Design the lobed disc that gives a robot reducer its slow output.
- It rolls inside 52 pins on a 90 mm radius, which lie in fixed 6 mm seats. The middle grade of pin is 5.994 mm; grades from 5.988 to 6 mm set the mesh at assembly. Two cranks with 1.3 mm throw move it in a circle, and each crank turn must shift it by one lobe.
- The cranks stand 61.25 mm either side of the centre. Caged rollers, 32 mm over the outside, run directly in the disc.
- Six 30 mm posts pass through on the same radius, at 45, 90 and 135 degrees from the crank line and opposite. They must never touch.
- Two of these discs, half a turn apart, share a 22 mm space and need about 0.3 mm of end play in all.
- A 36 mm tube passes through the middle.
- Torque: 245 N m rated, 1,225 N m in an emergency stop. Backlash of the whole reducer stays under 1 arcmin.
- 4,000 a year, running in grease.

One lobe fewer than the pins gives the motion asked for, so the rim has 51. It is a shortened epicycloid less the pin's radius, drawn in by 0.02 mm and thickened by 0.017. That frees tips and troughs more than the flanks, which carry the torque.

The rollers use the disc as their raceway, and the lobes roll on the pins. Both need a hard skin on a tough core: 16MnCr5, forged, milled, carburised, then ground.

Two discs of 10.85 mm leave 0.3 mm in the 22 mm space. The windows are 36 mm, which keeps 1.7 mm around a 30 mm post at a throw of 1.3. About 6.4 mm of rim stays outside them, and 7.2 mm inside, toward the 72 mm centre hole.

Four 6.6 mm holes screw the blank down while its lobes are cut. A 3 mm hole marks the disc's position, so the fitter can see that its fellow lies half a turn away.

CAD program (FreeCAD, mm):

```python
"""Cycloid disc."""

import FreeCAD as App
import Part
from FreeCAD import Vector
from math import cos, hypot, pi, radians, sin

EDGE = 0.5  # lead-in and broken edge
MARK_D = 3
STAGE_MODULE, SUN_TEETH, SPUR_TEETH = 1.25, 61, 37
CRANK_R = STAGE_MODULE * (SUN_TEETH + SPUR_TEETH) / 2
CRANK_ANGLES = (0, 180)
PINS = 52
PIN_CIRCLE_R = 90
PIN_D = 6
LOBES = PINS - 1
THROW = 1.3
LOBE_SHIFT, LOBE_SWELL = 0.02, 0.017  # drawn in and thickened again: a seated pin has 0.002 on the flanks and 0.009 at tips and troughs
ECCENTRIC_D = 24
ROLLER_D = 4
PIN_RING_W = 22
DISC_GAP = 0.1
SCREW_ANGLES, DOWEL_ANGLES = (45, 135, 225, 315), (90, 270)
POST_ANGLES = sorted(SCREW_ANGLES + DOWEL_ANGLES)
DISC_T = (PIN_RING_W - 3 * DISC_GAP) / 2
DISC_BORE_D, WINDOW_D = 72, 36
CLAMP_HOLE_D, CLAMP_HOLE_R, CLAMP_ANGLES = 6.6, 75, (22.5, 157.5, 202.5, 337.5)  # for screwing it down to cut the lobes
DISC_MARK_ANGLE = 67.5  # the marks of the two discs stand half a turn apart
DISC_RACE_D, DISC_RACE_EDGE = ECCENTRIC_D + 2 * ROLLER_D, 0.3


def polar(r, angle):
    return r * cos(radians(angle)), r * sin(radians(angle))


def on_circle(r, angles):
    return [Vector(*polar(r, angle), 0) for angle in angles]


def lobe(t):
    """Point of the disc's rim, t lobes on from the trough on +X: a shortened epicycloid less the pin's radius."""
    a, r = 2 * pi * t / LOBES, PIN_CIRCLE_R - LOBE_SHIFT
    x, y = r * cos(a) - THROW * cos(PINS * a), r * sin(a) - THROW * sin(PINS * a)
    dx, dy = -r * sin(a) + THROW * PINS * sin(PINS * a), r * cos(a) - THROW * PINS * cos(PINS * a)
    dx, dy = dx / hypot(dx, dy), dy / hypot(dx, dy)
    inward = PIN_D / 2 - LOBE_SWELL
    return Vector(x - inward * dy, y + inward * dx, 0)


def disc_rim():
    curve = Part.BSplineCurve()
    curve.interpolate([lobe(k / 40 - 0.5) for k in range(41)])
    one = curve.toShape()
    return Part.Face(Part.Wire([one.rotated(Vector(0, 0, 0), Vector(0, 0, 1), 360 * k / LOBES) for k in range(LOBES)]))


def chamfered_bore(d, edge):
    """Cutter for a bore through the disc, with a 45 degree chamfer at both ends."""
    r = d / 2
    profile = Part.makePolygon([
        Vector(0, 0, 0),
        Vector(r + edge, 0, 0),
        Vector(r, 0, edge),
        Vector(r, 0, DISC_T - edge),
        Vector(r + edge, 0, DISC_T),
        Vector(0, 0, DISC_T),
        Vector(0, 0, 0),
    ])
    return Part.Face(profile).revolve(Vector(0, 0, 0), Vector(0, 0, 1), 360)


disc = disc_rim().extrude(Vector(0, 0, DISC_T))  # form-ground after hardening

holes = [chamfered_bore(DISC_BORE_D, EDGE)]
race = chamfered_bore(DISC_RACE_D, DISC_RACE_EDGE)
holes += [race.translated(p) for p in on_circle(CRANK_R, CRANK_ANGLES)]  # raceways of the roller sets
window = chamfered_bore(WINDOW_D, EDGE)
holes += [window.translated(p) for p in on_circle(CRANK_R, POST_ANGLES)]  # windows for the posts
holes += [Part.makeCylinder(CLAMP_HOLE_D / 2, DISC_T, p) for p in on_circle(CLAMP_HOLE_R, CLAMP_ANGLES)]
holes += [Part.makeCylinder(MARK_D / 2, DISC_T, p) for p in on_circle(CLAMP_HOLE_R, [DISC_MARK_ANGLE])]

result = disc.cut(holes)
Part.show(result)
```
